On the right wall of a plasma cleaner's vacuum chamber, this part carries the edges of two aluminium plates, each 3 thick and live at 13.56 MHz: an electrode fixed at its rear, and a tray that slides out for washing, its underside 6 above the electrode's. Measured from the chamber's mouth, the earthed wall and the electrode's underside, both plates begin 15 in, with their edges 6 off the wall; the tray must stop with its rear edge 225 in, and M4 studs, 10 long with weld flanges of 5.5 x 1, stand 53 and 203 in and 10 below. The wall is flat to 20 below, another slide begins 42 above, the loaded, half-drawn tray puts up to 18 N on this side near the mouth, the plates may reach 120 °C and the wall 60 °C, grease is forbidden, and 200 are needed a year.

PTFE insulates the live plates from the wall, slides without grease and stands the heat. It is milled, 212 x 34 x 10.

Both grooves are 3.5 high and 5.2 deep. They hold 4 of each plate's edge and leave 4.8 of PTFE behind it. Past the mouth's flare, the rib between them is 2.5 thick: 18 N, spread over 10 mm, bends it with 18 x 3.2 / (10 x 2.5² / 6) = 5.5 MPa.

The tray's groove flares by 1.5 each way over its first 8, so the tray finds it easily. It is closed at the rear as the tray's stop, where a cross cut removes the cutter's round corners and leaves a flat end. The electrode is held elsewhere, so its groove runs right through.

The rear stud has a round hole and the front one a slot 3 longer. Warmed by 70 K, PTFE grows 150 x 0.00013 x 70 = 1.4 mm between them, more than two round holes would allow. Bores of 12 sink the nuts below the face.

The part in FreeCAD (millimetres):

```python
"""Right double slide.

The slide's front end lies on x = 0, 22 in from the chamber's mouth, and its rear toward -x. The electrode's underside is y = 0, and the wall z = 0.
SHELF_Y and SLIDE_Y are counted toward the rear from a plane 20 in from the mouth.
"""

import FreeCAD as App
import Part
from FreeCAD import Vector


def row(count, pitch, middle=0):
    """Evenly spaced places about a middle."""
    return [middle + (k - (count - 1) / 2) * pitch for k in range(count)]


SHELF_T = 3
SHELF_L = 210
SHELF_Y = -5
DARK_GAP = 3  # too narrow for a glow to burn in
TRAY_OVER = SHELF_T + DARK_GAP
SLIDE_T, SLIDE_L, SLIDE_Y, SLIDE_BELOW, SLIDE_ABOVE = 10, 212, 2, 19, 15  # heights from the lowest groove's floor
SLIDE_GROOVE, SLIDE_PLAY, SLIDE_LEAD, SLIDE_END = 5.2, 0.5, (8, 1.5), (4, 3)  # lead-in's length and flare; cross cut's width and overrun
SLIDE_REACH, SLIDE_STRAY = SHELF_Y + SHELF_L - SLIDE_Y, 3  # the front stud's slot lets a warm slide grow
SLIDE_STUDS, SLIDE_STUD_Z, SLIDE_HOLE, SLIDE_BORE, SLIDE_WEB, SLIDE_RELIEF = row(2, 150, 106), -10, 5, 12, 4.5, (6.5, 1.2)


def disc(d, z0, z1, spot):
    """Cylinder from z0 to z1."""
    return Part.makeCylinder(d / 2, z1 - z0, Vector(spot[0], spot[1], z0))


def slot(length, width, z0, z1, spot, turn=0):
    """Round-ended slot from z0 to z1."""
    r = width / 2
    h = length / 2 - r
    outline = Part.Wire([
        Part.LineSegment(Vector(-h, -r, 0), Vector(h, -r, 0)).toShape(),
        Part.Arc(Vector(h, -r, 0), Vector(h + r, 0, 0), Vector(h, r, 0)).toShape(),
        Part.LineSegment(Vector(h, r, 0), Vector(-h, r, 0)).toShape(),
        Part.Arc(Vector(-h, r, 0), Vector(-h - r, 0, 0), Vector(-h, -r, 0)).toShape(),
    ])
    solid = Part.Face(outline).extrude(Vector(0, 0, z1 - z0))
    solid.Placement = App.Placement(Vector(spot[0], spot[1], z0), App.Rotation(Vector(0, 0, 1), turn))
    return solid


hand = -1
level = TRAY_OVER

groove, (lead, flare), (cross, overrun) = SHELF_T + SLIDE_PLAY, SLIDE_LEAD, SLIDE_END
studs = [(hand * x, SLIDE_STUD_Z) for x in SLIDE_STUDS]
floor = SLIDE_T - SLIDE_GROOVE

slide = Part.makeBox(SLIDE_L, SLIDE_BELOW + SLIDE_ABOVE, SLIDE_T, Vector((hand - 1) * SLIDE_L / 2, -SLIDE_BELOW, 0))
slide = slide.makeFillet(2, [e for e in slide.Edges if e.BoundBox.ZLength > SLIDE_T / 2])

# upper groove with its flared lead-in
half = SLIDE_REACH - cross / 2
slide = slide.cut(Part.makeBox(2 * half, groove, SLIDE_GROOVE, Vector(-half, level, floor)))
mouth = Part.makePolygon([
    Vector(-lead, level, floor),
    Vector(0, level - flare, floor),
    Vector(lead, level, floor),
    Vector(lead, level + groove, floor),
    Vector(0, level + groove + flare, floor),
    Vector(-lead, level + groove, floor),
    Vector(-lead, level, floor),
])
slide = slide.cut(Part.Face(mouth).extrude(Vector(0, 0, SLIDE_GROOVE)))
slide = slide.cut(slot(groove + 2 * overrun, cross, floor, SLIDE_T, (hand * half, level + groove / 2), 90))  # a cross cut leaves the end flat

# lower groove, open at both ends
slide = slide.cut(Part.makeBox(2 * SLIDE_L, groove, SLIDE_GROOVE, Vector(-SLIDE_L, 0, floor)))

for d, z0, z1 in ((SLIDE_HOLE, 0, SLIDE_T), (SLIDE_BORE, SLIDE_WEB, SLIDE_T), (SLIDE_RELIEF[0], 0, SLIDE_RELIEF[1])):  # for the studs, their nuts and their welds
    slide = slide.cut(slot(d + SLIDE_STRAY, d, z0, z1, studs[0]))
    slide = slide.cut(disc(d, z0, z1, studs[1]))

result = slide.removeSplitter()
Part.show(result)
```
